All the cables of a robot arm enter through the back of its cast base, and we need the panel that carries the connectors there. It closes a window 156 wide and 110 high. Taking the window's middle as datum, the casting has M4 threads at 86 mm to either side and 62 up and down, with two more midway along the top and bottom and two midway up the sides. At the middle of the window's top edge, iron 42 mm wide hangs 11 mm down into the opening, flush with the face. A 1 mm rubber gasket goes between. The panel carries two heavy-duty sockets, each with a cutout of 35 by 82, four M4 screws on 32 by 103 and locking levers 57 mm wide over all. It also takes an air union with an M16 × 1 thread, an M5 earthing screw and, on its inner side, a 52 by 78 mm battery board on four M3 screws at 43 by 69. Plugs are pulled by hand, dust and coolant mist are about, and wires are drawn past the edges. Make 400 a year.

Everything has to fit within the window, because the bodies and wires stand behind the panel. The two sockets are upright at 58 and −6 mm from the middle. At 64 apart their 57 mm levers clear each other by 7. That leaves the other side for the battery board, with the air union below it (the second figure counts downward) at (−63, 41). The earth screw sits between the sockets at (26, 46). The iron at the top of the window ends 44 mm above the middle and 21 to either side, so it clears the cutout of the socket at −6 by 3 mm and the board by 3.5. That socket's two upper screws lie in front of it and must not stand out behind the panel.

The panel is 188 by 140 mm, which gives the gasket a land of 15 to 16 mm round the window. Eight 4.5 mm holes match the casting, 8 mm in from the edge.

I use 4 mm S235, laser cut, drilled and tapped. That thickness gives M4 five full turns of thread and the M16 × 1 four, so sockets, board, union and earth screw all go straight into the plate without loose nuts outside. It is tumbled, since wires are drawn past the cutouts, then zinc plated, which keeps the earth contact bare metal.

CAD program (CadQuery, mm):

```python
"""Connector plate."""

import cadquery as cq

CLEARANCE = {3: 3.4, 4: 4.5, 5: 5.5, 6: 6.6, 8: 9, 10: 11, 12: 13.5}


def grid(xs, ys, at=(0, 0)):
    return [(at[0] + x, at[1] + y) for x in xs for y in ys]


AIR_THREAD = (16, 1, 15)
CONNECTOR_PLATE = (188, 140, 4)
BOX_BOLTS = grid((-86, 0, 86), (-62, 62)) + grid((-86, 86), (0,))
AIR_AT, EARTH_AT, BOARD_AT = (-63, 41), (26, 46), (-50.5, -11)
BOARD_BOLTS = grid((-21.5, 21.5), (-34.5, 34.5), BOARD_AT)

# Bulkhead housings of the heavy-duty connectors
SOCKETS = {"Power socket": (58, 0), "Signal socket": (-6, 0)}
SOCKET_LENGTH = 113
SOCKET_CUTOUT = (35, 82)
SOCKET_BOLTS = [
    spot
    for at in SOCKETS.values()
    for spot in grid((-16, 16), (5 - SOCKET_LENGTH / 2, SOCKET_LENGTH / 2 - 5), at)
]

cutouts = (
    cq.Workplane("XY")
    .pushPoints(list(SOCKETS.values()))
    .rect(*SOCKET_CUTOUT)
    .extrude(CONNECTOR_PLATE[2])
    .edges("|Z")
    .fillet(2)
)

plate = (
    cq.Workplane("XY")
    .box(*CONNECTOR_PLATE, centered=(True, True, False))
    .edges("|Z")
    .fillet(6)
    .cut(cutouts)
    .faces(">Z")
    .workplane(origin=(0, 0, 0))
    .pushPoints(BOX_BOLTS)
    .hole(CLEARANCE[4])
    .pushPoints(SOCKET_BOLTS)
    .hole(4)
    .pushPoints(BOARD_BOLTS)
    .hole(3)
    .pushPoints([EARTH_AT])
    .hole(5)
    .pushPoints([AIR_AT])
    .hole(AIR_THREAD[0])
)

result = plate
```
